Each corner of a quadcopter's frame needs a plate that holds one motor and ties four frame members together. Datum: motor axis, x outboard, y toward the craft's near end, in mm.

- Motor: four M3 threads on a 16 circle, the first 15° from x. The screws are 5 long and may enter the motor by 3 at most. Smaller motors with M2 threads on a 9 to 12 circle should fit too.
- A screw at the motor's centre, head 3.8 across, should stay in reach.
- Members 2 thick meet the plate edge-on, each with two tabs 6.8 long overall and an M2 screw between: along y at (17, 0); along x at (3.5, 19); at 60° to x at (-9, -15.6); at 30° to x at (-9, 14).
- Load: 9 N along the axis and 0.08 N m about it.
- Two corners are mirror images of the other two. Motors stand on the front plates and hang under the rear ones.
- 200 a year.

A flat plate with no countersinks or bends has no top or bottom. Turned over, it becomes its own mirror image, so one part serves all four corners.

The motor screws fix the thickness: 5 mm less the permitted 3 mm leaves 2 mm of plate. It is laser-cut from 7075-T6 and anodised black.

The outline is a hub with arms reaching to the four slots, and the sheet between them is cut away to save mass. Each slot is 7 × 2.2 mm with relieved corners, and the M2 head bears across it. The members grip the plate on all sides of the motor, so it can't tip about a single arm.

Each M3 hole runs into a 2.2 mm slot toward the centre, which takes the smaller M2 pattern. A 5.2 mm centre hole gives access to the motor's own screw.

CAD program (CadQuery, mm):

```python
"""Motor plate. Drawn as it lies at the front right; turned over, it serves the front left and rear right, and turned half round, the rear left."""

from math import cos, radians, sin, tan
import cadquery as cq

MOTOR_XY = 62  # half the side of the motor square
PLATE = 2
LONG_ANGLE, SHORT_ANGLE = 60, 30
APEX = MOTOR_XY * (tan(radians(LONG_ANGLE)) - 1)
LONG_JOINT = 106
SHORT_JOINT = 61.2
SIDE_X = 79
CROSS_Y = 81
CROSS_JOINT = 65.5
SLOT_LENGTH, SLOT_WIDTH = 7, 2.2  # takes a sheet 8% over size
RELIEF = 0.6  # radius of the slots' corner reliefs
M3_CLEAR = 3.2
MOTOR_PLATE = [(20.4, -5.7, 1.5), (20.4, 6, 1.5), (5.8, 4.8, 3.5), (10.2, 18, 3), (10.2, 22.6, 1.8), (-1.2, 22.6, 1.5), (-1.4, 16.9, 0.9),
               (-5.9, 19.7, 1.2), (-15.6, 14, 1.5), (-13.6, 10.6, 3), (-8.8, 5.3, 4), (-11.6, -1.5, 4), (-9.2, -7.5, 4), (-14.9, -17.7, 1.5),
               (-8.3, -21.8, 1.5), (-2.4, -11.2, 3), (4, -11.7, 3), (7, -5.4, 4)]
MOUNT_CIRCLE, MOUNT_TURN, SMALL_MOUNT_CIRCLE, SHAFT_HOLE = 16, 15, 9, 5.2  # 4 x M3 on 16, or 4 x M2 on 9 to 12


def outline(corners):
    """A closed outline through corners (x, y, radius)."""
    points = [corner[:2] for corner in corners]
    sketch = cq.Sketch().polygon(points + points[:1])
    for x, y, radius in corners:
        sketch = sketch.reset().vertices(cq.selectors.NearestToPointSelector((x, y, 0))).fillet(radius)
    return sketch.reset()


def along(s, angle, end, side=1, across=0):
    """The point s along a diagonal whose motor is at that end (1 front) and side (1 right); across is toward the other end."""
    c, n = cos(radians(angle)), sin(radians(angle))
    start = -APEX if angle == LONG_ANGLE else APEX
    return side * (s * c + across * n), end * (start + s * n - across * c)


def tab_slot(length=SLOT_LENGTH):
    """The slot in a flat plate, along x, with its corners relieved."""
    x = length / 2 - RELIEF
    reliefs = (
        cq.Workplane("XY")
        .pushPoints([(-x, 0), (x, 0)])
        .slot2D(SLOT_WIDTH - 0.4 + 2 * RELIEF, 2 * RELIEF, 90)
        .extrude(PLATE, both=True)
    )
    return cq.Workplane("XY").rect(2 * x, SLOT_WIDTH).extrude(PLATE, both=True).union(reliefs)


slots = [((SIDE_X, MOTOR_XY), 90), ((CROSS_JOINT, CROSS_Y), 0), (along(LONG_JOINT, LONG_ANGLE, 1), LONG_ANGLE), (along(SHORT_JOINT, SHORT_ANGLE, 1), SHORT_ANGLE)]
plate = cq.Workplane("XY").placeSketch(outline(MOTOR_PLATE)).extrude(PLATE / 2, both=True)
for (x, y), turn in slots:
    plate = plate.cut(tab_slot().rotate((0, 0, 0), (0, 0, 1), turn).translate((x - MOTOR_XY, y - MOTOR_XY, 0)))

plate = (
    plate.faces(">Z").workplane(origin=(0, 0, 0))
    .hole(SHAFT_HOLE)
    .faces(">Z").workplane(origin=(0, 0, 0))
    .polarArray(MOUNT_CIRCLE / 2, MOUNT_TURN, 360, 4)
    .hole(M3_CLEAR)
    .faces(">Z").workplane(origin=(0, 0, 0))
    .polarArray((MOUNT_CIRCLE + SMALL_MOUNT_CIRCLE) / 4, MOUNT_TURN, 360, 4)
    .slot2D((MOUNT_CIRCLE - SMALL_MOUNT_CIRCLE) / 2 + SLOT_WIDTH, SLOT_WIDTH)
    .cutBlind(-PLATE)
)

result = plate
```
